A painting robot's base has a reamed 6 mm gauge hole in its side, used only when the first axis is set to zero. Between settings, paint and thinner must stay out of it.

- Datum: the centre of the gauge hole, on a flat about 50 mm wide that reaches 13 mm below the hole and runs out above it.
- Two M4 threads, 7 mm deep, lie 11 mm to the left and right of the hole.
- A stop on the turning part above sweeps past 12 mm in front of the flat. Nothing may reach it, screw heads included.
- No load but handling. A fitter removes the part with a hand key and puts it back.
- 200 a year.

This only has to close a 6 mm hole and come off easily, so a flat plate is enough, but not laid on dry: the flat is left as cast, and thinner would creep under the plate into the hole. Each time it is fitted, it gets an unbroken ring of thinner-proof flange sealant round the gauge hole, between the two screws. It is laser-cut from 3.04 mm mild steel, tumbled so that its edges don't cut a fitter's hand, and painted.

At 36 × 24 mm it stays on the flat, with 1 mm to spare at the lower edge. Two 4.5 mm holes, 22 mm apart, match the threads, and the middle stays solid over the gauge hole. With an M4 × 8 button screw the sheet leaves about 5 mm of thread engaged, and the screw doesn't reach the bottom of the 7 mm thread.

Plate and screw head together stand 5.2 mm off the flat, so the stop passes with nearly 7 mm to spare. The corners have a 2 mm radius.

CAD program (CadQuery, mm):

```python
"""Zero plate."""

import cadquery as cq

CLEAR = {3: 3.4, 4: 4.5, 5: 5.5, 6: 6.6, 8: 9, 10: 11, 12: 13.5, 16: 17.5, 20: 22}

ZERO_PLATE_T = 3.04
ZERO_PLATE_SPOTS = [(11, 0), (-11, 0)]

plate = cq.Workplane("XY").rect(36, 24).extrude(ZERO_PLATE_T).edges("|Z").fillet(2)
holes = (
    cq.Workplane("XY")
    .pushPoints(ZERO_PLATE_SPOTS)
    .circle(CLEAR[4] / 2)
    .extrude(ZERO_PLATE_T)
)

result = plate.cut(holes)
```
